- Passes the motion of a crank in a robot's forearm to its wrist, which bends ±45°.
- Both ends turn on shoulder screws, 5 mm in diameter with a 3.2 mm shoulder, 104 mm apart.
- Crank and wrist levers are both 26 mm long and stay parallel.
- Torque: 8.5 N m in steady use, 25 N m peak. At 45° the lever is down to 18.4 mm, so the rod sees 460 N and 1,360 N, pushing and pulling.
- Play at the ends shows directly at the hand.
- No regreasing; indoor use.
- 200 a year, two per robot.

Peak push at 45° sizes this rod. The screws' shoulders limit it to 3.2 mm, so I take 3 mm stainless sheet, cut by laser.

A bar 7 mm wide buckles at π² × 193,000 × 15.75 / 104² ≈ 2,800 N if its ends are free to tilt, twice the peak. The eyes, of 5.5 mm radius, are the weakest section: beside the hole (11 − 7) × 3 = 12 mm² remains, which gives 113 MPa at peak and 38 MPa in steady use.

A laser-cut hole is too rough to bear on, and steel on steel would need grease. Both holes are therefore reamed in a jig to 7 H7 (7.000 to 7.015 mm), as press seats for 7 mm dry-running bushes. Such bushes are made over size for this seat, so the hole needs no undersize of its own: at 6.98 mm it would narrow their bore by at least 0.02 mm, and the screw could bind. The jig also sets their 104 mm distance, which has to match the axes for the levers to stay parallel. The bar meets the eyes with 4 mm radii.

The part in build123d (millimetres):

```python
"""Wrist rod."""

from dataclasses import dataclass
from itertools import groupby
from typing import NamedTuple
from build123d import *

FOREARM = 280
LEAD = 0.4
PITCH = {2: 0.4, 2.5: 0.45, 3: 0.5, 4: 0.7, 5: 0.8, 6: 1, 8: 1.25, 10: 1.5}
HEAD = {2: 3.8, 2.5: 4.5, 2.9: 5.6, 3: 5.5, 4: 7, 5: 8.5, 6: 10, 8: 13, 10: 16}  # ISO 4762; 2.9 is the screw for plastics
SUNK_HEAD = 2.24  # ISO 10642, in thread diameters
X = (1, 0, 0)
Y = (0, 1, 0)
Z = (0, 0, 1)
NZ = (0, 0, -1)
UP = (Align.CENTER, Align.CENTER, Align.MIN)
CUT = Mode.SUBTRACT


@dataclass(frozen=True)
class Size:
    """One size of joint module. The output face lies on z = 0 and looks up; the properties are depths below it. Patterns are (circle, thread, count)."""
    n: int  # frame size of the strain wave set
    ratio: int
    rated: float  # N m at the output
    peak: float
    od: float  # circular spline and output bearing
    teeth: float  # pitch diameter
    spline: float  # width of the circular spline
    cup: float  # flexspline, from its boss to the circular spline
    boss: tuple  # diameter, thickness
    boss_screws: tuple
    tie_screws: tuple
    out_d: float  # output ring
    out_len: float
    out_screws: tuple
    dowel: float
    proud: float  # output ring beyond the outer ring
    seal: float  # section of the lip seal
    tube: tuple  # cable sleeve: outside, bore
    tail: tuple  # its rear bearing: bore, outside, width
    bearing: tuple  # rotor bearings: bore, outside, width
    lip: float  # wall behind each rotor bearing
    stator: tuple  # outside, bore, stack, end winding
    rotor_bore: float
    motor: tuple  # N m all day, amperes
    barrel: float
    flange: float
    floor: float  # flange behind the circular spline
    mount_screws: tuple
    post_screws: tuple
    brake: tuple  # diameter, length, ear, N m
    grams: tuple  # reducer, output bearing, motor, brake

    spline_at = property(lambda s: s.out_len + s.cup)
    spline_end = property(lambda s: s.spline_at + s.spline)
    flange_at = property(lambda s: s.spline_at - 2.5)
    seat = property(lambda s: s.spline_end + s.floor)  # where the module bears on its link
    bearing_at = property(lambda s: s.spline_end + 0.5 + s.lip)
    wall_end = property(lambda s: s.bearing_at + s.bearing[2])
    stack_at = property(lambda s: s.wall_end + 0.5 + s.stator[3])
    stack_end = property(lambda s: s.stack_at + s.stator[2])
    plate_at = property(lambda s: s.stack_end + s.stator[3] + 0.5)
    barrel_end = property(lambda s: s.plate_at + 1.5)
    plate_end = property(lambda s: s.plate_at + s.bearing[2] + s.lip)
    brake_end = property(lambda s: s.plate_end + s.brake[1])
    board_at = property(lambda s: s.brake_end + 4.5)
    board_end = property(lambda s: s.board_at + BOARD)
    journal = property(lambda s: s.bearing[0] - 1)  # seats of wave generator, brake hub and encoder
    lead_r = property(lambda s: (s.brake[0] + s.stator[0]) / 4)  # where the motor's leads leave
    lead_hole = property(lambda s: (s.stator[0] - s.brake[0]) / 2 - 1.6)
    inlet_r = property(lambda s: s.barrel / 2 - 8)  # the bus sockets; the outlet lies opposite the inlet
    outlet_r = property(lambda s: s.journal / 2 + 9)
    board_d = property(lambda s: s.barrel - 1)
    pilot = property(lambda s: s.barrel + 4 * (s.n == 40))  # in the leg it is also the shoulder for the support bearing
    rear_at = property(lambda s: s.plate_at - WAVE_WASHER)  # the rear rotor bearing
    tail_end = property(lambda s: s.brake_end + 1.4)
    tail_at = property(lambda s: s.tail_end - s.tail[2])
    shaft_end = property(lambda s: s.tail_at - 0.8)
    shaft_bore = property(lambda s: s.tube[0] + 0.5)
    out_thread = property(lambda s: s.out_len - 4.5)  # depth of the output ring's threads
    mount_thread = property(lambda s: s.floor if s.mount_screws[0] < s.od else s.seat - s.flange_at)


BOARD = 1.6
WAVE_WASHER = 1
S14 = Size(14, 100, 8.5, 25, 50, 35.6, 6, 17.5, (23, 2.5), (17, 3, 6), (44, 2.5, 6), 32, 12.5, (23, 3, 4), 3, 2.5, 3, (11, 8), (10, 15, 4), (15, 21, 4), 1,
           (40, 25.5, 10, 3.5), 17, (0.125, 2.2), 53, 65, 2.5, (59, 2.5, 4), (46, 2.5, 3), (32, 9, 1.5, 0.2), (90, 135, 75, 45))


class Tee(NamedTuple):
    """A bracket that stands on one module's output and holds the next across it."""
    below: Size
    above: Size
    foot: float  # thickness over the output face
    foot_r: float
    reach: float  # output face to the next axis
    offset: float
    ring: tuple  # its two faces, along the next axis


WRIST_TEE = Tee(S14, S14, 5, 24, 42, 0, (-15, 1))
FOREARM_FACE = 134  # elbow axis to the forearm module's output
WRIST_REACH = FOREARM - FOREARM_FACE  # forearm module's output to the wrist centre
FLEX_Z = WRIST_REACH - WRIST_TEE.reach  # wrist centre to the axis of the flex module
EYE_R = 5.5
ROD_T = 3
ROD_BUSH = (5, 7)


class Bore(NamedTuple):
    """A hole from at along way. kind: drill, countersunk, ream, or tap or seat, which may end in "through". m: the screw that passes or bites; sink: depth of its counterbore."""
    at: tuple
    way: tuple
    d: float
    depth: float
    kind: str = "drill"
    m: float = 0
    sink: float = 0


def drilled(spots, way, d, depth, kind="drill"):
    return [Bore(at, way, d, depth, kind) for at in spots]


def countersink(m):
    return round(SUNK_HEAD * m + 0.2, 1)


def frame_at(at, z, x=None):
    return Plane(at, x, z).location if x else Plane(at, z_dir=z).location


def heading(frame, way=Z):
    return tuple(round(v, 12) + 0.0 for v in ((frame * Pos(*way)).position - frame.position).normalized())


def cut_holes(holes):
    """Threads are plain at the major diameter; under a blind one the tap drill goes three pitches further. A seat has a lead-in."""
    for (d, depth, kind, m, sink), alike in groupby(holes, lambda h: h[2:]):
        with Locations(*[frame_at(h.at, h.way) for h in alike]):
            Cylinder(d / 2, depth, align=UP, mode=CUT)
            if kind.startswith("seat"):
                Cone(d / 2 + LEAD, d / 2, LEAD, align=UP, mode=CUT)
            if kind == "countersunk":
                Cone(countersink(m) / 2, d / 2, (countersink(m) - d) / 2, align=UP, mode=CUT)
            if kind == "tap":
                Cylinder((d - PITCH[m]) / 2, depth + 3 * PITCH[m], align=UP, mode=CUT)
            if sink:
                Cylinder(HEAD[m] / 2 + 0.25, sink, align=UP, mode=CUT)


def profile(*corners):
    """A sketch through corners (u, v) or (u, v, radius)."""
    with BuildSketch() as sketch:
        with BuildLine():
            Polyline(*[c[:2] for c in corners], close=True)
        make_face()
        for c in corners:
            if len(c) > 2 and c[2]:
                fillet(sketch.vertices().sort_by_distance((*c[:2], 0))[0], c[2])
    return sketch.sketch


def disc(r, u=0, v=0):
    with BuildSketch() as sketch:
        with Locations((u, v)):
            Circle(r)
    return sketch.sketch


def oblong(u0, u1, v0, v1, r=0):
    return profile((u0, v0, r), (u1, v0, r), (u1, v1, r), (u0, v1, r))


def slab(sketch, axis, a, b, mode=Mode.ADD, at=Location()):
    """Extrudes a sketch from a to b along x (drawn in y, z), y (drawn in x, z) or z (drawn in x, y)."""
    plane, way = {"x": (Plane.YZ.offset(a), X), "y": (Plane.XZ.offset(-a), Y), "z": (Plane.XY.offset(a), Z)}[axis]
    extrude(at * plane.location * sketch, amount=b - a, dir=heading(at, way), mode=mode)


def blended(radius, *shapes):
    """The union of sketches, with the inside corners where they meet rounded."""
    own = [v.center() for shape in shapes for v in shape.vertices()]
    with BuildSketch() as sketch:
        for shape in shapes:
            add(shape)
        fillet([v for v in sketch.vertices() if all((v.center() - p).length > 0.01 for p in own)], radius)
    return sketch.sketch


def rod_holes():
    """Reamed to H7; the bushes are over size for that."""
    return drilled([(x, 0, ROD_T) for x in (0, FLEX_Z)], NZ, ROD_BUSH[1], ROD_T, "ream")


with BuildPart() as rod:
    slab(blended(4, disc(EYE_R), oblong(0, FLEX_Z, -3.5, 3.5), disc(EYE_R, FLEX_Z)), "z", 0, ROD_T)
    cut_holes(rod_holes())

result = rod.part
```
